Free-running wheel for a pool floor robot, 80,000 a year. Datum: the axle's line and the plane of the tyre's inner face; outward is positive.

Neighbours:
- Tyre: soft, 37.5 mm wide, bore radius 55.1 mm at the datum and 54.7 mm at the outer edge. It touches the floor at +17 mm and must not creep off.
- Two flanged bushes: 14.08 mm across, 5.6 mm long in the hub, flanges 19 mm across and 1.5 mm thick.
- Base: its boss ends at −12.9 mm.
- Axle: 10 mm, ends at +22.9 mm under a screw head 13.6 mm across and 3.3 mm high.
- Cap over the screw: body radius 13.5 mm, with a bead of 13.9 mm radius whose top lies 2.6 mm above the cap's foot. It must snap in and come off again.

Up to 160 N on one wheel. Chlorinated water, 10 to 35 °C.

The tyre's contact at +17 mm should fall between the bushes, so the hub runs from −11 to +21 mm with a bush seat at each end. The outer bush then carries nearly all of the 160 N and the wheel doesn't tip. Both flanges keep 0.4 mm of air to the base and the screw.

PP stands the water and is moulded here with 2.4 mm walls, 1.8 mm round the screw's cup. The back is open, and eight ribs, 1.4 mm thick at their free edge, carry the load from rim to hub without thick sections.

A ridge round the rim, 0.8 mm high and 3 mm wide at +17 mm, bites into the tyre. The mould parts and gates on it, so the tyre hides both marks.

The screw sits in a cup of 14 mm radius. Four ledges, 5 mm wide, catch the cap's bead. Windows in the cup's floor let the core form them without slides. Their undersides slope at 45°, so that a pull squeezes the bead past them; undersides square to the axle would hold 0.4 mm of it fast. The slope puts the ledges' free edges 0.5 mm further out. The cap itself offers no grip, so its designer is asked for a 4 mm hole for a hook, 9.5 mm from the cap's middle, where it clears the screw's head by 0.7 mm.

CAD program (CadQuery, mm):

```python
"""Wheel."""

import math
import cadquery as cq

DRAFT = 0.6  # on the ribs and the ledges' sides
RIM_R = 55.8
RIM_W = 37
WHEEL_WALL = 2.4
DISH_Z, CAP_R, CAP_FLOOR = 29.5, 13.5, 21
HUB_END = -11
HUB_R = 9.5
CUP_R, LEDGES, LEDGE_W, LEDGE_Z = 14, 4, 5, CAP_FLOOR + 2.7  # the hub cap's bead snaps under ledges in the wheel's cup
SPOKES = 8
DENTS = 3
CROWN_Z = 17
RIDGE_H = 0.8
RIDGE_W = 3
BUSH_D = 14
BUSH_L = 6
BLEND = 2  # half the radius that rounds the corners of a dent's outline


def tan(degrees):
    return math.tan(math.radians(degrees))


def polar(r, degrees):
    return r * math.cos(math.radians(degrees)), r * math.sin(math.radians(degrees))


def rib(x0, x1, y0, y1, tip, root, draft=DRAFT):
    """A rib or pad along Z, of this size at its tip and growing toward its root."""

    def ring(z, g):
        return cq.Wire.makePolygon([(x0 - g, y0 - g, z), (x1 + g, y0 - g, z), (x1 + g, y1 + g, z), (x0 - g, y1 + g, z)], close=True)

    return cq.Workplane(obj=cq.Solid.makeLoft([ring(tip, 0), ring(root, abs(root - tip) * tan(draft))], True))


def turned(points):
    """A body of revolution from (radius, height) corners."""
    return cq.Workplane("XZ").polyline(points).close().revolve(360, (0, 0, 0), (0, 1, 0))


def spun(body, degrees):
    return body.rotate((0, 0, 0), (0, 0, 1), degrees)


def facets(faces, grow=0):
    """The convex body behind faces given as (point, outward normal), each moved out by grow."""
    body = cq.Workplane("XY").box(700, 700, 700)
    for point, normal in faces:
        plane = cq.Plane(origin=point + normal * grow, normal=normal)
        body = body.cut(cq.Workplane(plane).rect(1500, 1500).extrude(800))
    return body


def through(a, b, c, outward):
    """The face through three points."""
    normal = (b - a).cross(c - a).normalized()
    return a, normal * math.copysign(1, normal.dot(outward))


def dish(r):
    return DISH_Z + (RIM_W - DISH_Z) * (r - CAP_R - 2) / (RIM_R - 3 - CAP_R - 2)


def dent(grow=0):
    """One swept hollow in the wheel's face: deepest by the hub, running out at the rim."""
    corners = [cq.Vector(*polar(r, turn), dish(r)) for r, turn in ((18.5, -4), (52.5, 49), (52.5, 93))]
    deep = cq.Vector(*polar(27, 30), dish(27) - 4.5)
    sides = [through(deep, a, b, cq.Vector(0, 0, -1)) for a, b in zip(corners, corners[1:] + corners[:1])]
    hollow = facets([*sides, (cq.Vector(0, 0, RIM_W + 1), cq.Vector(0, 0, 1))], grow)
    if grow:
        return hollow
    mouth = hollow.faces(">Z").val()
    mouth = mouth.fillet2D(2 * BLEND, mouth.Vertices()).outerWire()
    bottom = mouth.translate(deep * -1).scale(0.08).translate(deep)
    return cq.Workplane(obj=cq.Solid.makeLoft([bottom, mouth], True))


def wheel_room():
    """The hollow back of the wheel."""
    wall = WHEEL_WALL
    r, floor = RIM_R - wall, CAP_FLOOR - wall
    room = turned([(HUB_R, HUB_END - 1), (r, HUB_END - 1), (r - 0.6, dish(r) - wall), (CAP_R + wall, DISH_Z - wall), (CAP_R + wall - 0.2, floor), (HUB_R + 0.4, floor)])
    hollow = dent(wall)
    for k in range(DENTS):
        room = room.cut(spun(hollow, k * 360 / DENTS))
    return room


def cup_window():
    """An opening in the cup's floor, under a ledge that holds the hub cap"""
    floor = CAP_FLOOR - WHEEL_WALL - 1
    window = turned([(CUP_R - 2, floor), (CUP_R + 0.15, floor), (CUP_R + 0.06, LEDGE_Z), (CUP_R - 1.5, LEDGE_Z)])
    return window.intersect(rib(0, 20, -LEDGE_W / 2 - 0.2, LEDGE_W / 2 + 0.2, LEDGE_Z, floor, 3))


def make_wheel():
    seat, half, crest = BUSH_D / 2, RIDGE_W / 2, RIM_R + RIDGE_H
    ridge = [(RIM_R, CROWN_Z - half), (crest - 0.05, CROWN_Z - 0.9), (crest, CROWN_Z), (crest - 0.05, CROWN_Z + 0.9), (RIM_R, CROWN_Z + half)]
    # the ledges' undersides slope at 45 degrees, so that a pull frees the cap
    ledge = turned([(CAP_R, LEDGE_Z + CUP_R - CAP_R), (CUP_R, LEDGE_Z), (CUP_R + 1, LEDGE_Z), (CUP_R + 1, LEDGE_Z + 3), (CUP_R + 0.2, LEDGE_Z + 3), (CAP_R, LEDGE_Z + 1)])
    ledge = ledge.intersect(rib(0, 20, -LEDGE_W / 2, LEDGE_W / 2, LEDGE_Z + 3, LEDGE_Z))

    wheel = turned([(HUB_R + 1, HUB_END), (HUB_R + 1, 0), (RIM_R - 0.2, 0), *ridge, (RIM_R - 0.4, RIM_W), (RIM_R - 3, RIM_W), (CAP_R + 2, DISH_Z), (CUP_R + 0.1, DISH_Z - 0.6),
                    (CUP_R, CAP_FLOOR), (seat + 0.4, CAP_FLOOR), (seat, CAP_FLOOR - 0.6), (seat, CAP_FLOOR - BUSH_L), (seat - 0.5, CAP_FLOOR - BUSH_L),
                    (seat - 0.2, HUB_END + BUSH_L), (seat, HUB_END + BUSH_L), (seat, HUB_END + 0.6), (seat + 0.4, HUB_END)])

    room = wheel_room()
    spoke = rib(8, RIM_R - 1, -0.7, 0.7, 2.5, RIM_W)
    for k in range(SPOKES):
        room = room.cut(spun(spoke, k * 360 / SPOKES))
    wheel = wheel.cut(room)

    hollow = dent()
    for k in range(DENTS):
        wheel = wheel.cut(spun(hollow, k * 360 / DENTS))

    window = cup_window()
    turns = [180 / SPOKES + k * 360 / LEDGES for k in range(LEDGES)]
    for turn in turns:
        wheel = wheel.union(spun(ledge, turn))
    for turn in turns:
        wheel = wheel.cut(spun(window, turn))
    return wheel


result = make_wheel()
```
